We need one part that does all the sealing in a KF40 butterfly valve: across the bore, round two stems and between two body halves. Sizes run from the valve's centre, with the pipe along z and the stems along y.

Each half has a pocket 48 mm across and 8 deep from the joint at z = 0. Its floor opens into a 35 mm bore. A groove in that floor, radius 20.8 to 23.8, runs to z = 11.5. The stems are 11.9 mm and pass through 14 mm channels, where bushes begin at y = ±24.3. The disc's rim is a 36 mm sphere, 3 thick. Its bosses are 15 across with flat shoulders at y = ±16.5, and turn through 90°.

It sees 1 bar either way, air, nitrogen, argon and pump vapour, at 0 to 80 °C. Body screws allow the halves to start 3 mm apart, no more. Yearly need: 1,500.

FKM suits the pump vapours and the temperature. Compression moulding forms the bore with one plug, so flash stays off the seals.

The 3 mm starting gap sets the width: 19 mm, squeezed to 16, or 16%. Rubber keeps its volume, so the outside is 47 mm in a 48 mm pocket. Lips with 0.2 mm of play at their inner side and end hook into the grooves and stop the ring from being drawn inward. Four 1.5 mm flutes vent those grooves at the joint.

The bore is 35.2 mm, 0.8 under the disc. Flat lands at 15.7 mm meet the shoulders with 0.8 mm of press, and run into the bore with an 8 mm radius that keeps rubber on the rim beside each boss. Stem holes of 11.2 mm grip the stems, and pads fill the channels up to the bushes.

Beside each stem the wall would go from 3.9 to 2.05 mm, a squeeze of 47%. Scallops 1.15 mm deep bring that to 25%.

CAD program (build123d, mm):

```python
"""Seat. The pipe runs along z, the stem along y."""

from math import cos, radians, sin
from build123d import *

BODY_D = 78
EDGE = 0.5
POCKET_D, POCKET_DEPTH = 48, 8
GROOVE_D = POCKET_D - 0.4
GROOVE_W = 3
CHANNEL_D = 14  # holds a bush at each stem
KEYWAY_H = 31
DISC_D = 36
SHOULDER_H = 16.5
BUSH_D = CHANNEL_D - 0.05
BUSH_L = 13.4
SEAT_SQUEEZE, SEAT_SIDE_SQUEEZE, LAND_SQUEEZE = 0.4, 1.5, 0.8
SEAT_ROOM = 0.5  # round the seat, takes up the squeezed rubber
SEAT_HOLE_D, SEAT_BEVEL = 11.2, 1.3
LAND_BLEND = 8  # keeps the rubber on the disc's rim where land and bore meet
SCALLOP_R, SCALLOP_DEPTH = 14, 1.15  # keeps the squeeze beside the stems to 25%
LIP_PLAY, LIP_END = 0.2, 11.3
VENT_D, VENTS = 1.5, 4  # open the lips' grooves to the air
SEAT_D, SEAT_BORE = POCKET_D - 2 * SEAT_ROOM, DISC_D - 2 * SEAT_SQUEEZE
SEAT_SIDE, LAND_H = POCKET_DEPTH + SEAT_SIDE_SQUEEZE, SHOULDER_H - LAND_SQUEEZE
PLAY = 0.1


def outline(corners):
    """A half section through corners (r, z), or (r, z, fillet radius)."""
    with BuildSketch(Plane.XZ) as section:
        Polygon(*[c[:2] for c in corners], align=None)
        for r, z, radius in (c for c in corners if len(c) == 3):
            fillet(section.vertices().sort_by_distance((r, z, 0))[0], radius)
    return section.sketch


def radial(angle, height):
    """A plane on the pipe's axis that faces outward at this angle."""
    return Plane((0, 0, height), x_dir=(0, 0, 1), z_dir=(cos(radians(angle)), sin(radians(angle)), 0))


lip = GROOVE_D / 2 - GROOVE_W + LIP_PLAY
side = [(SEAT_BORE / 2, POCKET_DEPTH), (SEAT_BORE / 2 + SEAT_BEVEL, SEAT_SIDE, 2 * EDGE), (lip, SEAT_SIDE, EDGE), (lip, LIP_END, EDGE),
        (SEAT_D / 2 - LIP_PLAY, LIP_END, EDGE), (SEAT_D / 2, POCKET_DEPTH - EDGE)]
section = outline(side + [(r, -z, *rest) for r, z, *rest in reversed(side)])
with BuildPart() as scallop:
    with BuildSketch(Plane.XZ):
        with Locations((0, SEAT_SIDE - SCALLOP_DEPTH + SCALLOP_R)):
            Circle(SCALLOP_R)
    extrude(amount=SEAT_D, both=True)
    Cylinder(lip - LIP_PLAY / 2, 2 * SCALLOP_R, mode=Mode.INTERSECT)
    fillet(scallop.edges().filter_by(GeomType.BSPLINE), EDGE)
    mirror(about=Plane.XY)
with BuildSketch() as opening:
    Circle((SEAT_BORE + PLAY) / 2)
    Rectangle(SEAT_D, 2 * LAND_H, mode=Mode.INTERSECT)
    fillet(opening.edges().filter_by(GeomType.LINE).vertices(), LAND_BLEND)
with BuildPart() as seat:
    revolve(section)
    add(scallop, mode=Mode.SUBTRACT)
    with BuildSketch():  # flat lands seal on the disc's bosses at every angle
        Circle(SEAT_BORE / 2)
        add(opening, mode=Mode.SUBTRACT)
    extrude(amount=POCKET_DEPTH, both=True)
    with BuildSketch(*[radial(a, 0).offset(LAND_H) for a in (90, 270)]):  # pads fill the channels up to the bushes
        Circle(BUSH_D / 2)
    extrude(amount=KEYWAY_H - BUSH_L / 2 - LAND_H)
    Cylinder(SEAT_HOLE_D / 2, BODY_D, rotation=(90, 0, 0), mode=Mode.SUBTRACT)
    with PolarLocations(SEAT_D / 2, VENTS, 180 / VENTS):
        Hole(VENT_D / 2)

result = seat.part
```
